Design the seated body of a toy robot's pilot. It is seen through a clear canopy and carries a separate head.

- Datum: the cockpit floor at the rear peg. A second peg stands 7 mm ahead. Both are 3 mm long, for 3.2 mm holes, with ribs that crush.
- The cockpit well is 24 mm wide. It ends 21 mm ahead of the datum, and the seat back stands 8.6 mm behind it. Two pillars, 13.8 mm apart, stand in front of the seat back, 6.2 mm behind the datum.
- The head has a 3.2 mm hole in its underside, is 9.5 mm tall and belongs 1 mm ahead of the datum.
- The canopy's inside is 16.7 mm above the floor there.
- A child presses it in once, by hand.
- White, with no paint. 100,000 a year.

Height comes first: 16.7 mm of room less a 9.5 mm head leaves 7.2 mm. The shoulders stand 6.3 mm above the floor, so the head clears the canopy by 0.9 mm.

Chest, two legs and two arms are simple drafted blocks, which read as a seated figure at this size. White ABS is moulded in one straight pull. Chest and legs are cored from below to a 1.2 mm wall, so they don't sink; the arms are solid. The body is 17 mm wide and 26 mm long, and its feet stop 0.3 mm short of the well's front.

Two bosses inside have 3.2 mm holes for the floor pegs; two pegs also stop it from turning. The neck is a 3 mm peg with three crush ribs, so the head presses on without glue.

The part in CadQuery (millimetres):

```python
"""Pilot. The datum, the cockpit floor at the rear peg, lies at (0, -14, 16.7); -y is ahead and +z is up."""

import math
import cadquery as cq

DRAFT = 1.0
PIN_DRAFT = 0.6  # bosses, ribs and bores
LEAD_IN = 0.3
PEG_PLAY, CRUSH = 0.3, 0.2  # a press peg is so much smaller than its hole, and so much larger over its ribs
CRUSH_RIB_W, CRUSH_RIB_L = 0.5, 1.6  # about 25 N a peg
PEG_L = 3
CABIN_FLOOR = 16.7
HEAD = (-15, 27)
HEAD_BASE = 23
PILOT_CHEST, PILOT_KNEES_Y = [(6, -27, 2), (7.4, -8.6, 2)], -34.7
PILOT_PEGS, PILOT_PEG_D, PILOT_SOCKET_D = [(0, -14), (0, -21)], 3.2, 5.6  # the neck is such a peg too


def lean(high, angle=DRAFT):
    return high * math.tan(math.radians(angle))


def section(half, by):
    """A rounded trapezoid from its front and rear corners (half width, y, radius), moved inward."""
    (w0, y0, r), (w1, y1, _) = half
    slope = (w1 - w0) / (y1 - y0)
    front, rear = y0 + by, y1 - by
    a, b = [w0 + slope * (y - y0) - by * math.hypot(1, slope) for y in (front, rear)]
    corners = [(-a, front), (a, front), (b, rear), (-b, rear), (-a, front)]
    return cq.Sketch().polygon(corners).vertices().fillet(max(r - by, 0.2))


def pad(half, top, edge, wall=0.0):
    """A drafted pad from the cabin floor to top with a chamfered edge; with wall, the room inside it."""
    high, edge = top - CABIN_FLOOR - wall, edge - 0.6 * wall
    levels = [(0, 0), (high - edge, lean(high - edge)), (high, lean(high) + edge)]
    sections = [section(half, wall + back).moved(cq.Location((0, 0, rise))) for rise, back in levels]
    return cq.Workplane("XY", origin=(0, 0, CABIN_FLOOR)).placeSketch(*sections).loft(ruled=True)


def turned(profile, at):
    """A profile of (radius, height), turned about the vertical through at."""
    return cq.Workplane("XZ", origin=(*at, 0)).polyline(profile).close().revolve()


def pilot_body(wall=0.0):
    body = pad(PILOT_CHEST, HEAD_BASE, 1.8, wall)
    leg = pad([(2.8, PILOT_KNEES_Y, 1.5), (2.8, -22, 1.5)], CABIN_FLOOR + 4, 1.2, wall)
    for side in (1, -1):
        body = body.union(leg.translate((side * 3.8, 0, 0)))  # legs
    return body


floor = CABIN_FLOOR

posts = (
    cq.Workplane("XY", origin=(0, 0, floor - 1))
    .pushPoints(PILOT_PEGS)
    .circle(PILOT_SOCKET_D / 2)
    .extrude(HEAD_BASE - floor + 1, taper=-PIN_DRAFT)
)
room = pilot_body(1.2).cut(posts)

pilot = pilot_body()
arm = pad([(1.5, -27, 1.2), (1.5, -10, 1.2)], HEAD_BASE - 1.2, 0.8)
for side in (1, -1):
    pilot = pilot.union(arm.translate((side * 7.1, 0, 0)))  # arms
pilot = pilot.cut(room)

# Blind holes with a lead-in: parallel over the length of a peg, and tapered beyond it.
socket_r, socket_top = PILOT_PEG_D / 2, HEAD_BASE - 1.4
socket = [
    (0, floor),
    (socket_r + LEAD_IN / 2, floor),
    (socket_r, floor + LEAD_IN),
    (socket_r, floor + PEG_L),
    (socket_r - lean(socket_top - floor - PEG_L, PIN_DRAFT), socket_top),
    (0, socket_top),
]
for at in PILOT_PEGS:
    pilot = pilot.cut(turned(socket, at))

# neck: a clear core with three ribs 0.25 high, which are crushed as it goes in
neck = (0, HEAD[0])
tip = HEAD_BASE + PEG_L
crest, core = (PILOT_PEG_D + CRUSH) / 2, (PILOT_PEG_D - PEG_PLAY) / 2
start, end = HEAD_BASE - 0.1, tip - 1.5 * LEAD_IN
peg = turned(
    [(0, HEAD_BASE - 0.2), (core, HEAD_BASE - 0.2), (core, tip - LEAD_IN), (core - LEAD_IN, tip), (0, tip)],
    neck,
)
arms = (
    cq.Workplane("XY", origin=(*neck, start))
    .polarArray(1.5, 90, 360, 3)
    .rect(2, CRUSH_RIB_W)
    .extrude(end - start)
)
ribs = turned(
    [(0, start), (crest, start), (crest, HEAD_BASE + CRUSH_RIB_L), (core - 0.05, end), (0, end)],
    neck,
).intersect(arms)
pilot = pilot.union(peg.union(ribs))

result = pilot
```
